Job: catch one side of a heavy gantry at the end of its rail, if the limit switch fails.

The stop stands on top of a square steel tube with a 6 mm wall. Take the tube's top as height 0 and the back of the stop as length 0, with length running toward the gantry. A rubber buffer on a steel disc, 40 mm across and 30 long in all, with an M8 stud, has its axis at height 84, and its free end must lie at length 45. At full speed with the drives still pushing, it passes on 2,700 N and is squashed by 9 mm.

The truck's underside passes over the stop at height 62. A guard below it comes as near as length 81 and reaches down to height 6. Sideways there are 38 mm of flat between the rack's teeth and the tube's rounded corner. There is steel dust about. Yearly need: 96.

The space behind the stop is girder length that does nothing else, so I turn the foot forward, under the truck. It is 74 long and stays 7 clear of the guard with the buffer fully squashed. At 19 high it passes well below the truck.

The whole L is a laser-cut profile in 20 mm S235 plate, with no weld at the corner. The seat is 15 thick, which puts the buffer's end at 45. From there the upright thickens to 28 at the foot.

The worst sections are close to each other. Below the buffer, 2,700 × 24 / 750 gives 86 N/mm². In the foot, where it meets the upright, it is about 95. Yield is 225 in plate this thick.

Three M6 screws, at 38, 51 and 64, hold it against tipping over its back edge, which the rounded corner puts at length 3; the furthest pulls 1.9 kN. One of them lies under the buffer, so the buffer goes in last, into a tapped M8 hole.

The part in CadQuery (millimetres):

```python
"""Gantry stop, drawn on its side: x is the length toward the gantry, y the height above the tube, and z runs across."""

import cadquery as cq

STOP_L = 74
STOP_W = 20
STOP_T = 15
STOP_FOOT = 19
STOP_RIB = 28
STOP_SCREWS = (38, 51, 64)
X_BUFFER = (40, 30, 8, 84)
CLEAR = {3: 3.4, 4: 4.5, 5: 5.5, 6: 6.6, 8: 9, 10: 11, 12: 13.5}

d, length, stud, z = X_BUFFER
low, top = z - d / 2 - 4, z + d / 2 + 2

p = (
    cq.Workplane("XY")
    .polyline([(0, 0), (STOP_L, 0), (STOP_L, STOP_FOOT), (STOP_RIB, STOP_FOOT), (STOP_T, low), (STOP_T, top), (0, top)])
    .close()
    .extrude(STOP_W)
    .edges("|Z")
    .fillet(3)
)

screws = (
    cq.Workplane("XZ")
    .pushPoints([(x, STOP_W / 2) for x in STOP_SCREWS])
    .circle(CLEAR[6] / 2)
    .extrude(-STOP_FOOT)
)
buffer_hole = cq.Workplane("YZ").center(z, STOP_W / 2).circle(stud / 2).extrude(STOP_T)

result = p.cut(screws).cut(buffer_hole)
```
